Design the front half of a tilting camera housing for the nose of a small drone. The tilt axis is the datum: x along it from the middle, z up, front toward −y; sizes in mm.
- The back half meets it in the plane y = 0, with an outline 25.8 wide and 16 high and 2.5 corners. It has screw holes at x ±9.6, z 0, and 1.4 screws reach 3.8 past the joint.
- The camera module has a 6.5 square holder 4.6 deep, a 6.9 square board 0.8 thick behind it, and a lens barrel 2.8 across and 0.8 long. The lens is at x 4.2, z 2.2. Glue holds the module in the front half.
- The housing turns by hand from level to 90° down in bearings 4.6 wide, between x 13.4 and 15.4. Rubber rings, 3 bore and 1 thick, at x ±14.5 hold it by friction.
- The nose opening is 26.6 wide, and its upper edge is 10.7 above the axis.
- 100,000 a year.

The joint runs through the tilt axis, so each half can carry half of both trunnions and still leave its mould in a straight pull. ABS with 1.2 mm walls suits this light, dry duty.

The trunnions are 3.8 mm across and end at x 16.2. They stay clear of the 4.6 mm bearings and touch only through the rubber rings, which sit in grooves 1.4 mm wide with a 3.0 mm floor.

The face stands 8 mm ahead of the axis, so the holder rests on its inside and the module ends 1.4 mm short of the joint. The barrel looks through a 3.2 mm hole with a flare outside. The face's top edge swings at 10.5 mm, just inside the opening.

Two bosses 3.4 mm across, with 1.1 mm pilots 4.4 mm deep, take the screws. Five curved ribs, 0.3 mm proud, mark the end away from the lens.

The model, in CadQuery:

```python
"""Camera front."""

import math
import cadquery as cq

WALL = 1.2
RIB_DRAFT = 0.6  # degrees, ribs, bosses and cored holes
CAMERA_FRONT = [(0, 12.9, -8, 8, 2.5), (-5.5, 12.7, -7.7, 7.8, 2.8), (-7.3, 12.3, -5.6, 7.5, 3), (-8, 11.6, -4.4, 6.8, 3)]  # y, half width, z from, z to, corner
EYE = (4.2, 2.2)  # x, z of the lens
CAMERA_SCREW_X, TRUNNION_D, TRUNNION_END = 9.6, 3.8, 16.2
ORING_X = 14.5
ORING_BORE = 3
BOSS_D = 3.4
PILOT = 1.1


def tan(degrees):
    return math.tan(math.radians(degrees))


def outline(y, half, low, high, corner):
    """A closed wire across the camera at y, each corner blended over its length."""
    return (
        cq.Workplane("XZ", origin=(0, y, 0))
        .moveTo(-half, low + corner)
        .bezier([(-half, low + corner), (-half, low), (-half + corner, low)])
        .lineTo(half - corner, low)
        .bezier([(half - corner, low), (half, low), (half, low + corner)])
        .lineTo(half, high - corner)
        .bezier([(half, high - corner), (half, high), (half - corner, high)])
        .lineTo(-half + corner, high)
        .bezier([(-half + corner, high), (-half, high), (-half, high - corner)])
        .close()
        .val()
    )


def camera_skin(rows, inset=0):
    wires = []
    for (y, half, low, high, corner), (sunk, share) in zip(rows, ((1, 1), (0.3, 1), (0.7, 0.9), (1, 0.6))):
        by = inset * share
        wires.append(outline(y + inset * sunk, half - by, low + by, high - by, corner - inset / 2))
    return cq.Workplane(obj=cq.Solid.makeLoft(wires, True))


def along_y(x, z, d, root, tip, draft=RIB_DRAFT):
    """A drafted boss or cored hole, d across at its tip."""
    length = abs(tip - root)
    return cq.Solid.makeCone(d / 2 + length * tan(draft), d / 2, length, cq.Vector(x, root, z), cq.Vector(0, tip - root, 0))


def half_trunnions():
    r, groove = TRUNNION_D / 2, ORING_BORE / 2
    profile = [
        (CAMERA_FRONT[0][1] - 0.5, 0),
        (CAMERA_FRONT[0][1] - 0.5, r),
        (ORING_X - 0.7, r),  # grooves of the friction rings
        (ORING_X - 0.7, groove),
        (ORING_X + 0.7, groove),
        (ORING_X + 0.7, r),
        (TRUNNION_END - 0.3, r),
        (TRUNNION_END, r - 0.3),
        (TRUNNION_END, 0),
    ]
    pin = cq.Workplane("XZ").polyline(profile).close().revolve(180, (0, 0), (1, 0))
    return pin.union(pin.mirror("YZ"))


def make_camera_front():
    face, middle = CAMERA_FRONT[-1][0], sum(CAMERA_FRONT[-1][2:4]) / 2
    front = camera_skin(CAMERA_FRONT).cut(camera_skin(CAMERA_FRONT, WALL)).union(half_trunnions())

    for side in (1, -1):  # screw bosses
        web = (
            cq.Workplane("YZ", origin=(side * 11.4, 0, 0))
            .polyline([(face + 1.6, -0.55), (-0.5, -0.5), (-0.5, 0.5), (face + 1.6, 0.55)])
            .close()
            .extrude(0.8, both=True)
        )
        front = front.union(along_y(side * CAMERA_SCREW_X, 0, BOSS_D, face + 0.9, 0)).union(web)
    front = front.cut(
        cq.Workplane("XZ").pushPoints([(CAMERA_SCREW_X, 0), (-CAMERA_SCREW_X, 0)]).circle(PILOT / 2).extrude(4.4)
    )

    front = front.cut(along_y(*EYE, 3.2, face - 1, face + 2))
    front = front.cut(along_y(*EYE, 5.6, face - 1, face + 0.2, 30))

    # curved ribs
    patch = (
        cq.Workplane("XZ", origin=(0, face + 0.1, 0))
        .center(-7.8, middle)
        .rect(7.4, 10)
        .extrude(0.4)
        .edges("|Y")
        .fillet(2.4)
    )
    for radius in (12.8, 11.7, 10.6, 9.5, 8.4):
        rib = (
            cq.Workplane("XZ", origin=(0, face + 0.1, 0))
            .center(1.5, middle)
            .circle(radius)
            .circle(radius - 0.6)
            .extrude(0.4)
            .intersect(patch)
        )
        front = front.union(rib)
    return front


result = make_camera_front()
```
